- Needed: 480 a year, one under each corner of a 750 kg machine.
- It carries a levelling foot with an M16 stem and, beside it, a swivel castor for moving the machine.
- Datum: the foot's axis. A side rail runs along one side, 22 to 62 mm away; a cross rail runs across the front, 25 to 85 mm away. Both undersides are 85 mm above the floor.
- Castor: 67 mm high, 68 mm square plate, four M8 holes on a 50 mm square, centred 165 mm behind the foot. Its wheel trails 18 mm off the swivel.
- With the feet down, the wheels must hang clear of the floor.
- Loads: 3,800 N on a foot, 2,450 N on a castor.
- The plate may not stand out past the rails, and it serves left and right corners.

Foot and castor both sit inboard of the rails, so this is a short bracket in bending. A flat S235 plate, 116 × 280 × 12 mm, laser cut, laps 36 mm under the side rail and 40 mm under the cross rail, where it is welded. It is symmetrical about the line through foot and castor, so one shape fits every corner.

Twelve millimetres gives the M16 stem six threads and leaves the wheels 85 − 12 − 67 = 6 mm off the floor. The foot's 3,800 N acts 22 mm from the rail; over about 60 mm of plate that is 58 MPa, without counting the cross rail. With its wheel swung outward from the rail, the castor acts at 40 mm: 98,000 N mm over 84 mm of plate between holes is 49 MPa.

The castor holes are tapped in the plate, since two of them lie under the rail where no nut would go. Corners have an 8 mm radius, and the plate is tumbled before welding.

The part in OpenSCAD (millimetres):

```openscad
// Foot plate.

$fn = 96;

FOOT_PLATE_T = 12;
CASTOR_Y = 165;
CASTOR_HOLES = 50;

PLATE = [116, 280];
PLATE_Y = 75;
CORNER_R = 8;
PIVOT_D = 16;
CASTOR_HOLE_D = 8;

eps = 0.01;

// A rectangle with round corners, centred.
module rounded_rectangle(size, r) {
    offset(r = r)
        square([size.x - 2 * r, size.y - 2 * r], center = true);
}

// A hole up through the plate.
module drill(d) {
    translate([0, 0, -eps])
        cylinder(d = d, h = FOOT_PLATE_T + 2 * eps);
}

module foot_plate() {
    difference() {
        translate([0, PLATE_Y, 0])
            linear_extrude(FOOT_PLATE_T)
                rounded_rectangle(PLATE, CORNER_R);

        drill(PIVOT_D);

        for (x = [-1, 1], y = [-1, 1])
            translate([x * CASTOR_HOLES / 2, CASTOR_Y + y * CASTOR_HOLES / 2, 0])
                drill(CASTOR_HOLE_D);
    }
}

foot_plate();
```
